- Body of a steering servo: holds motor, position sensor, gear pins and the output shaft's lower end.
- Datum: gear-side face z = 0, case centre x = 0; all axes at y = 0.
- Motor, x −9.9: can 17 × 16.5, glued in, front at z −2.7, nose 5 × 1.2, clocking hole 1.6 at x −14.1; pinion 3.8 across, up to z 1.0.
- Sensor, x 10.1: body 11 × 11 × 4.5 below z −5, collar 5 × 2.4, peg 1.4 × 2 at x 14.3, 3 mm shaft upward.
- Output bush, x 10.1: bore 5, z 1.6 to 5.6, 74 N.
- Pins of 1.5: x −0.9 from z −2.0; x −9.9 from z 2.6.
- First gear, x −0.9: 15.4 across, z −0.2 to 0.7, dropped in.
- Second gear, x −9.9: hollow 6.9 wide, ceiling z 4.6.
- Cover's hollow: 37.6 × 17.6. Lid and board meet z −19.2.
- Screws 1.7 on 35.6 × 15.6.
- Grommet neck 6.4 × 3.3, lower rim, +x end.
- Bay 41 × 20.5; dusty, 45 °C; 60,000 yearly.

Parts enter from both ends, so this is a drafted shell with a 1.5 mm deck across it, moulded in PBT-GF30 and cored from both sides. PBT takes up little moisture, which keeps pin sockets and journal to size.

The journal is 4.97 mm, for 0.03 mm of play in the bush, and hollow for the sensor's shaft. At 74 N its root sees about 15 MPa. A shoulder at z 1.55 takes the push of fitting a horn.

The first gear runs in a 16 mm well and meets the motor's pinion through a window in a hood. The hood's roof carries a tower for the end pin; a flat on the tower lets the first gear drop past.

Ribbed bores centre motor and sensor, and a peg takes the motor's reaction. Two hooks 0.9 mm thick snap over the sensor, bending 0.45 mm over 8.1 mm, about 1% strain. Windows in the deck above their barbs keep the mould a straight pull.

CAD program (build123d, mm):

```python
"""Middle case."""

import math
from build123d import *

LENGTH, WIDTH, CORNER_R = 39.4, 19.4, 1.0  # at the deck
DRAFT = 0.6
SCREW_PITCH = (35.6, 15.6)
SCREW_HOLE_D = 1.9
COLUMN_R = 1.9
CASE_H = 19.2
SEAM_BEVEL = 0.15
CASE_WALL = 1.1
COVER_WALL = 0.9
DECK_T = 1.5
LIP_T, LIP_H, LIP_END, LIP_SIDE, LIP_SIDE_X = 0.8, 0.8, 11, 7, 11.2
PLAY, SLIP, LEAD_IN, TIP_BEVEL, INSIDE_R = 0.05, 0.03, 0.3, 0.2, 0.4
FIT, GAP = 0.15, 0.2  # a moulded fit's clearance, and the gap between faces that must not meet
CRUSH, CRUSH_R, SEAT_RIBS = 0.04, 0.3, 4  # ribs that give way, a side, to centre motor and potentiometer
PRESS, PUSH = 0.01, 0.01  # a light press and a push fit's play, from ground core pins; shoulders keep the pieces in
STAGE_1 = (0.3, 10, 50, 0.4, -0.4, 20, 0.06)  # module, teeth of the motor's pinion and the first gear, their profile shifts, pressure angle, backlash
OUTPUT_X, OUTPUT_CENTRES = 10.1, 11  # the output's axis, and its distance from the middle pin
MIDDLE_X = OUTPUT_X - OUTPUT_CENTRES
MOTOR_X = MIDDLE_X - STAGE_1[0] * (STAGE_1[1] + STAGE_1[2]) / 2
WHEEL_1 = (-0.2, 0.7)
WELL_D, WELL_Z = 16, -0.5  # gear 1 runs in a well of the deck
PIN_D = 1.5
MIDDLE_PIN_Z = -2.0
END_PIN_Z = 2.6
PIN_BOSS_D = 3.6
DRUM_TOP = 5.8
GEAR_WEB = 1.2
BUSH_BORE = 5
BUSH_D = 7
BUSH_L = 4
BUSH_Z = 1.6
JOURNAL_D, JOURNAL_TOP = BUSH_BORE - SLIP, BUSH_Z + BUSH_L
EDGE_R = 0.3
MOTOR_D = 17
MOTOR_Z = -2.7
NOSE_D = 5
NOSE_H = 1.2
CAN_T = 0.6
KEY_X = -4.2
KEY_D = 1.5
HOOD_D, HOOD_BORE, HOOD_ROOF, HOOD_H, HOOD_WINDOW_X = 6.4, 4.4, 1.3, 3.0, 1.0
TOWER_D, TOWER_FLAT_X = 4.0, 1.25  # gear 1 drops past the flat, which faces away from the teeth's thrust
CRADLE_T, CRADLE_H, SEAT_D = 1.0, 8, 7.4
POT_W = 11
POT_H = 4.5
POT_Z = -5.0
POT_BUSH_D, POT_BUSH_H, POT_SEAT_D = 5, 2.4, 7.2
POT_SHAFT_D = 3
PEG_X, PEG_D, PEG_H = 4.2, 1.4, 2.0
HOOK_T, HOOK_W, BARB, BARB_H, BARB_RAMP, HOOK_WINDOW = 1.0, 3, 0.55, 1.3, 0.15, 1.3
HOOK_Y, BARB_Z = POT_W / 2 + 2 * PLAY, POT_Z - POT_H - 2 * PLAY
BOARD_W = 16.8
LEDGE_X, LEDGE_W, LEDGE_REACH = 13.0, 1.0, 1.0
NECK_W, NECK_H = 6.0, 2.9
ON_BASE = (Align.CENTER, Align.CENTER, Align.MIN)
FROM_TOP = (Align.CENTER, Align.CENTER, Align.MAX)


def level(z):
    return Plane.XY.offset(z)


def lean(height):
    """How far a drafted wall leans over this height."""
    return height * math.tan(math.radians(DRAFT))


def edges_at(builder, z):
    """The edges that lie flat at height z."""
    return builder.edges().filter_by(Plane.XY).filter_by_position(Axis.Z, z - 0.01, z + 0.01)


def outline(z, grow=0.0):
    """The case's outline at height z, grown on every side."""
    with BuildSketch(level(z)) as sketch:
        RectangleRounded(LENGTH + 2 * grow, WIDTH + 2 * grow, max(CORNER_R + grow, EDGE_R))
    return sketch.sketch


def ribbed_seat(d, depth, crush=CRUSH, lead_in=LEAD_IN):
    """A bore, open below at z = 0, whose ribs centre a lightly loaded round part of diameter d."""
    with BuildPart() as seat:
        Cylinder((d + FIT) / 2, depth, align=ON_BASE)
        with PolarLocations(d / 2 - crush + CRUSH_R, SEAT_RIBS):
            Cylinder(CRUSH_R, depth, align=ON_BASE, mode=Mode.SUBTRACT)
        Cone(d / 2 + lead_in, d / 2 - 2 * PLAY, lead_in + 2 * PLAY, align=ON_BASE)
    return seat.part


def round_seat(d, depth, lead_in=LEAD_IN):
    """A plain bore that bears all round, open below at z = 0."""
    with BuildPart() as seat:
        Cylinder(d / 2, depth, align=ON_BASE)
        Cone(d / 2 + lead_in, d / 2, lead_in, align=ON_BASE)
    return seat.part


def case_room():
    """The middle case's hollow, between its four screw columns."""
    grow = lean(CASE_H) - CASE_WALL
    with BuildPart() as hollow:
        with BuildSketch(level(-CASE_H)):
            Rectangle(LENGTH + 2 * grow, WIDTH + 2 * grow)
        extrude(amount=CASE_H - DECK_T, taper=DRAFT)
        fillet(edges_at(hollow, -DECK_T), INSIDE_R)
        with GridLocations(*SCREW_PITCH, 2, 2):
            Cone(COLUMN_R, COLUMN_R + lean(CASE_H), CASE_H, align=FROM_TOP, mode=Mode.SUBTRACT)
    return hollow.part


def hook_windows():
    """The openings in the deck over the barbs, down to the barbs' upper faces."""
    with BuildPart() as windows:
        with BuildSketch(level(BARB_Z)):
            with Locations((OUTPUT_X, 0)), GridLocations(0, 2 * HOOK_Y - HOOK_WINDOW, 1, 2):
                Rectangle(HOOK_W, HOOK_WINDOW)
        extrude(amount=-BARB_Z, taper=-DRAFT)
        with BuildSketch(Plane.YZ.offset(OUTPUT_X)):
            Polygon((HOOK_Y - BARB, BARB_Z), (HOOK_Y + BARB, BARB_Z), (HOOK_Y + BARB, BARB_Z + 2 * BARB_RAMP), align=None)
            mirror(about=Plane.YZ)
        extrude(amount=HOOK_W, both=True, mode=Mode.SUBTRACT)
    return windows.part


def pinion_room():
    """The pilot for the motor's nose, and the room for its pinion under the hood."""
    pilot_top = MOTOR_Z + NOSE_H + GAP
    with BuildPart() as hollow:
        with Locations((MOTOR_X, 0, MOTOR_Z)):
            add(ribbed_seat(NOSE_D, pilot_top - MOTOR_Z))
        with Locations((MOTOR_X, 0, pilot_top)):
            Cone(HOOD_BORE / 2, TOWER_D / 2 + PLAY, HOOD_ROOF - pilot_top, align=ON_BASE)
    return hollow.part


def grommet_notch():
    with BuildPart() as notch:
        with BuildSketch(Plane.YZ.offset(LENGTH / 2 - 2 * CASE_WALL)):
            with Locations((0, -CASE_H)):
                Trapezoid(NECK_W, NECK_H, 90 - 3 * DRAFT, align=(Align.CENTER, Align.MIN))
        extrude(amount=3 * CASE_WALL)
    return notch.part


with BuildPart() as case:
    # Shell, open below, with the gear deck on top
    extrude(outline(0), -CASE_H, taper=-DRAFT)
    chamfer(edges_at(case, 0), SEAM_BEVEL / 2)
    add(case_room(), mode=Mode.SUBTRACT)
    # Lips that locate the cover
    inner_x, inner_y = (size / 2 - COVER_WALL - PLAY - LIP_T / 2 for size in (LENGTH, WIDTH))
    with BuildSketch():
        with GridLocations(2 * inner_x, 0, 2, 1):
            Rectangle(LIP_T, LIP_END)
        with GridLocations(2 * LIP_SIDE_X, 2 * inner_y, 2, 2):
            Rectangle(LIP_SIDE, LIP_T)
    extrude(amount=LIP_H)
    chamfer(case.edges().group_by(Axis.Z)[-1], TIP_BEVEL)
    # Motor cradle and the ribs that back the board, trimmed to the hollow
    with BuildPart(mode=Mode.PRIVATE) as ribs:
        with Locations((MOTOR_X, 0, -DECK_T)):
            outside, inside = (MOTOR_D + GAP) / 2 + CRADLE_T + 2 * PLAY, (MOTOR_D + GAP) / 2
            Cone(outside - lean(CRADLE_H), outside, CRADLE_H, align=FROM_TOP)
            Cone(inside + lean(CRADLE_H), inside, CRADLE_H, align=FROM_TOP, mode=Mode.SUBTRACT)
        with Locations((MOTOR_X + MOTOR_D / 5, 0, 0)):
            Box(LENGTH, 2 * WIDTH, CASE_H, align=(Align.MAX, Align.CENTER, Align.MAX), mode=Mode.SUBTRACT)
        with BuildSketch(level(-CASE_H)):
            with Locations((LEDGE_X, 0)), GridLocations(0, BOARD_W, 1, 2):
                Rectangle(LEDGE_W, 2 * LEDGE_REACH)
        extrude(amount=CASE_H - DECK_T, taper=-DRAFT)
        extrude(outline(0, -CASE_WALL / 2), -CASE_H, mode=Mode.INTERSECT)
    add(ribs.part)
    # Under the deck: motor seat with its peg, the middle pin's boss, potentiometer seat
    with BuildSketch(level(-DECK_T)):
        with Locations((MOTOR_X, 0)):
            Circle(SEAT_D / 2)
        with Locations((MIDDLE_X, 0)):
            Circle(PIN_BOSS_D / 2)
    extrude(amount=MOTOR_Z + DECK_T)
    with Locations((MOTOR_X + KEY_X, 0, -DECK_T)):
        Cylinder(KEY_D / 2, 2 * CAN_T - MOTOR_Z - DECK_T, align=FROM_TOP)
    chamfer(edges_at(case, MOTOR_Z - 2 * CAN_T), LEAD_IN)
    for x, r in ((OUTPUT_X, POT_SEAT_D / 2), (OUTPUT_X + PEG_X, PEG_D / 2 + CASE_WALL)):
        with Locations((x, 0, POT_Z)):
            Cone(r, r + lean(-DECK_T - POT_Z), -DECK_T - POT_Z, align=ON_BASE)
    # Two hooks, each under a window, whose ramped barbs wedge the potentiometer against its seat
    with BuildSketch(Plane.YZ.offset(OUTPUT_X)):
        Polygon((HOOK_Y, -DECK_T), (HOOK_Y, BARB_Z + BARB_RAMP), (HOOK_Y - BARB, BARB_Z), (HOOK_Y - BARB, BARB_Z - LEAD_IN), (HOOK_Y + LEAD_IN / 2, BARB_Z - BARB_H),
                (HOOK_Y + HOOK_T - 2 * PLAY, BARB_Z - BARB_H), (HOOK_Y + HOOK_T, -DECK_T), align=None)
        mirror(about=Plane.YZ)
    extrude(amount=HOOK_W / 2, both=True)
    add(hook_windows(), mode=Mode.SUBTRACT)
    # On the deck: the output gear's journal on its thrust shoulder, gear 1's well and thrust pad
    with Locations((OUTPUT_X, 0)):
        Cylinder(BUSH_D / 2, BUSH_Z - PLAY, align=ON_BASE)
        Cylinder(JOURNAL_D / 2, JOURNAL_TOP, align=ON_BASE)
    chamfer(case.edges().group_by(Axis.Z)[-1], TIP_BEVEL)
    with Locations((MIDDLE_X, 0, WELL_Z)):
        Cylinder(WELL_D / 2, BUSH_Z - WELL_Z, align=ON_BASE, mode=Mode.SUBTRACT)
        Cylinder(PIN_BOSS_D / 2, WHEEL_1[0] - PLAY - WELL_Z, align=ON_BASE)
    # The hood over the motor's pinion, with its window and the end pin's tower
    with Locations((MOTOR_X, 0)):
        Cone(HOOD_D / 2, HOOD_D / 2 - 2 * lean(HOOD_H), HOOD_H, align=ON_BASE)
    with BuildSketch():
        with Locations((MOTOR_X + HOOD_WINDOW_X, 0)):
            Rectangle(HOOD_D / 2, HOOD_D, align=(Align.MIN, Align.CENTER))
    extrude(amount=HOOD_H, taper=-2 * DRAFT, mode=Mode.SUBTRACT)
    tower_top = DRUM_TOP - GEAR_WEB - PLAY
    with BuildSketch(level(HOOD_ROOF)):
        with Locations((MOTOR_X, 0)):
            Circle(TOWER_D / 2)
            with Locations((TOWER_FLAT_X + lean(tower_top - HOOD_ROOF), 0)):
                Rectangle(TOWER_D, TOWER_D, align=(Align.MIN, Align.CENTER), mode=Mode.SUBTRACT)
    extrude(amount=tower_top - HOOD_ROOF, taper=DRAFT)
    add(pinion_room(), mode=Mode.SUBTRACT)
    # Pin sockets: the deck grips the middle pin, the cover the end pin, which spares the tower's flat side
    for x, fit, bottom, top in ((MIDDLE_X, -PRESS, MIDDLE_PIN_Z, WHEEL_1[0] - PLAY), (MOTOR_X, PUSH, END_PIN_Z, tower_top)):
        with Locations(Location((x, 0, top), (180, 0, 0))):
            add(round_seat(PIN_D + fit, top - bottom, TIP_BEVEL), mode=Mode.SUBTRACT)
    # The potentiometer's ribbed pilot, shaft bore and peg socket
    with Locations((OUTPUT_X, 0, POT_Z)):
        add(ribbed_seat(POT_BUSH_D, POT_BUSH_H + GAP), mode=Mode.SUBTRACT)
        Cone((POT_SHAFT_D + FIT) / 2 + lean(JOURNAL_TOP - POT_Z), (POT_SHAFT_D + FIT) / 2, JOURNAL_TOP - POT_Z, align=ON_BASE, mode=Mode.SUBTRACT)
        with Locations((PEG_X, 0)):
            add(ribbed_seat(PEG_D, PEG_H + GAP, PRESS, TIP_BEVEL), mode=Mode.SUBTRACT)
    # Screw holes and the grommet's notch
    with BuildSketch(level(-CASE_H / 2)):
        with GridLocations(*SCREW_PITCH, 2, 2):
            Circle(SCREW_HOLE_D / 2)
    extrude(amount=CASE_H / 2, both=True, taper=-DRAFT, mode=Mode.SUBTRACT)
    add(grommet_notch(), mode=Mode.SUBTRACT)

result = case.part
```
